Please design the plate that ties the underside of an indoor delivery robot together. We need 300 a year.

Datum: plate centre, x across, y along the robot. The upper face lies 44 mm above the floor; nothing, screw heads included, may hang below 34 mm.

On the upper face stand:
- four suspension posts, 12 mm thick, at x ±143, y ±46, each held by an M6 screw from below;
- the feet of two caster bridges, covering x 85 to 160 on each side and y 76 to 99 at each end, held by M5 screws from above at x ±100 and ±145, y ±84;
- a battery drawer, 165 mm wide with a 6.4 kg pack in it, which slides along y.

The tyres' inner faces run at x ±167. A sill strike sends 750 N along y from one bridge to the other. Floors are dry, now and then mopped.

This is a flat tie with holes, so I laser cut it from S235 plate and powder coat it black against mop water.

It is 5 mm thick. That gives the M5 bridge screws six turns of thread in the plate itself, so there are no nuts underneath, and leaves 5 mm below it for the M6 heads. The eight threads are tapped; the four post holes are 6.6 mm clear.

At 320 mm wide it stays 7 mm off each tyre. At 198 mm long it ends flush with the bridge feet.

The middle does no work, so a window of 226 x 136 mm takes out 1.2 kg. It leaves 31 mm at each end, where the drawer slides and the feet are screwed down, and 47 mm at each side. At the post holes the two side strips have 2 × 40.4 × 5 = 404 mm², so 750 N gives 1.9 MPa.

The model, in CadQuery:

```python
"""Bottom plate. Its underside is at z = 0, which lies 39 mm above the floor."""

import cadquery as cq

SIDES = (-1, 1)
CLEAR = {3: 3.4, 4: 4.5, 5: 5.5, 6: 6.6, 8: 9, 10: 11}
BOTTOM_T = 5
BOTTOM_W = 320
WINDOW_W, WINDOW_D = 226, 136
WEB_Y = 99
BRIDGE_SCREWS = [(x, 84) for x in (-145, -100, 100, 145)]
TRACK = 380
MOTOR_X = TRACK / 2 - 33
CARRIER_T = 28
GUIDE_X = MOTOR_X - CARRIER_T / 2
GUIDE_Y = 46


def turned(points):
    return [(-x, -y) for x, y in points]


def pad(w, h, r):
    return (
        cq.Workplane("XY")
        .rect(w, h)
        .extrude(BOTTOM_T)
        .edges("|Z")
        .fillet(r)
    )


GUIDES = [(x * GUIDE_X, y * GUIDE_Y) for x in SIDES for y in SIDES]

result = (
    pad(BOTTOM_W, 2 * WEB_Y, 6)
    .cut(pad(WINDOW_W, WINDOW_D, 6))
    .faces(">Z")
    .workplane(origin=(0, 0, 0))
    .pushPoints(GUIDES)
    .hole(CLEAR[6])
    .faces(">Z")
    .workplane(origin=(0, 0, 0))
    .pushPoints(BRIDGE_SCREWS + turned(BRIDGE_SCREWS))
    .hole(5)
)
```
